Two spring clips hold a 1 mm thick specimen slide on the glass of a microscope stage, each pressing at one point with 0.5 to 3 N, and swing aside by hand to make room for dishes. Each turns on a post whose 3.8 mm pivot rises 0.6 mm from a 5 mm shoulder, 7 mm above the glass, under a collar 8.5 mm across; the pressure point is 60.5 mm from the pivot's axis. The slide is pushed in under the tip from the far side, and the tip may be lifted 3 mm without taking a set. Water and 70% ethanol reach the clip, fingers touch its edges, and 2,000 are needed a year.

A long, thin leaf keeps its force nearly even as the specimen's thickness changes. I use stainless spring steel 301, 0.5 mm thick, which stands ethanol; it is laser-cut, bent and polished.

The root is flat under the collar, with a 4 mm hole. From 8.5 mm out the leaf slopes down to its heel, and there it turns up, at 25° to the glass. The tip ends about 2.6 mm above the glass, so a 1 mm slide runs in under it. Bends have an inside radius of 2 mm, four thicknesses, and the rim is rounded to 0.2 mm for the fingers.

The shape shown is the seated one. Free, the leaf is bent 4.5° further, about 4 mm at the heel. Its stiffness beyond the collar is about 3 × 190,000 × (9 × 0.5³/12) / 56³ = 0.3 N/mm, so 5 mm on a slide gives an estimated 1.5 N, to be tested.

The width tapers from 11 to 6.8 mm, as bending is greatest at the root.

The part in FreeCAD (millimetres):

```python
"""Clip."""

import math

import FreeCAD as App
import Part
from FreeCAD import Vector

CLIP_T, CLIP_ROOT_W, CLIP_TIP_W, CLIP_HOLE = 0.5, 11, 6.8, 4
CLIP_KNEE, CLIP_TOUCH, CLIP_REACH, CLIP_BEND_R, CLIP_TIP_UP = 8.5, 60.5, 66.3, 2, 25
CLIP_EDGE_R = 0.2  # the cut rim is brushed round when the leaf is polished
CLIP_POST_H = 7
CLIP_DROP = CLIP_POST_H + 0.07  # to the corner of the rounded heel, which lies on the glass


def clip_plan(reach, tip_up=0):
    """The leaf's outline, with its pivot at the origin; a tip that is to be bent up is longer in the flat."""
    root, tip = CLIP_ROOT_W / 2, CLIP_TIP_W / 2
    end = reach - tip / math.cos(math.radians(tip_up))
    angle = math.asin((root - tip) / end)
    flank = Vector(math.cos(angle), math.sin(angle), 0)  # square to the taper, which is tangent to both ends
    right = [flank * root, flank * tip + Vector(0, end, 0)]
    left = [Vector(-p.x, p.y, 0) for p in right]
    outline = Part.Wire([
        Part.LineSegment(right[0], right[1]).toShape(),
        Part.Arc(right[1], Vector(0, reach, 0), left[1]).toShape(),
        Part.LineSegment(left[1], left[0]).toShape(),
        Part.Arc(left[0], Vector(0, -root, 0), right[0]).toShape(),
    ])
    hole = Part.Wire([Part.makeCircle(CLIP_HOLE / 2)])
    return Part.makeFace([outline, hole], "Part::FaceMakerBullseye")


mid = CLIP_T / 2
bend_r = CLIP_BEND_R + mid
tip_up = math.radians(CLIP_TIP_UP)

# middle line of the leaf, in the YZ plane
start = Vector(0, -CLIP_ROOT_W, mid)
knee = Vector(0, CLIP_KNEE, mid)
heel = Vector(0, CLIP_TOUCH, mid - CLIP_DROP)
end = heel + Vector(0, math.cos(tip_up), math.sin(tip_up)) * 10

# upward normals of its three straight runs, and the centres of its two bends
n0 = Vector(0, 0, 1)
n1 = Vector(1, 0, 0).cross(heel - knee).normalize()
n2 = Vector(0, -math.sin(tip_up), math.cos(tip_up))
knee_centre = knee - (n0 + n1) * (bend_r / (1 + n0.dot(n1)))
heel_centre = heel + (n1 + n2) * (bend_r / (1 + n1.dot(n2)))


def leaf_side(d):
    """One side of the leaf's section, at height d over the middle line."""
    a = [knee_centre + n * (bend_r + d) for n in (n0, (n0 + n1).normalize(), n1)]
    b = [heel_centre - n * (bend_r - d) for n in (n1, (n1 + n2).normalize(), n2)]
    return [
        Part.LineSegment(start + n0 * d, a[0]).toShape(),
        Part.Arc(*a).toShape(),
        Part.LineSegment(a[2], b[0]).toShape(),
        Part.Arc(*b).toShape(),
        Part.LineSegment(b[2], end + n2 * d).toShape(),
    ]


# round the section: out along the top, back along the underside
edges = leaf_side(mid)
edges.append(Part.LineSegment(end + n2 * mid, end - n2 * mid).toShape())
edges.extend(reversed(leaf_side(-mid)))
edges.append(Part.LineSegment(start - n0 * mid, start + n0 * mid).toShape())
section = Part.Face(Part.Wire(edges))
leaf = section.translated(Vector(-CLIP_ROOT_W, 0, 0)).extrude(Vector(2 * CLIP_ROOT_W, 0, 0))

plan = clip_plan(CLIP_REACH).translated(Vector(0, 0, -2 * CLIP_POST_H))
clip = leaf.common(plan.extrude(Vector(0, 0, 4 * CLIP_POST_H))).Solids[0]

# the rim runs along the leaf; the bend lines and upright edges do not, and the hole is centred on the pivot
rim = [e for e in clip.Edges if e.BoundBox.YLength > 0.1 and e.CenterOfMass.Length > CLIP_HOLE / 2]
clip = clip.makeFillet(CLIP_EDGE_R, rim)

result = clip
Part.show(result)
```
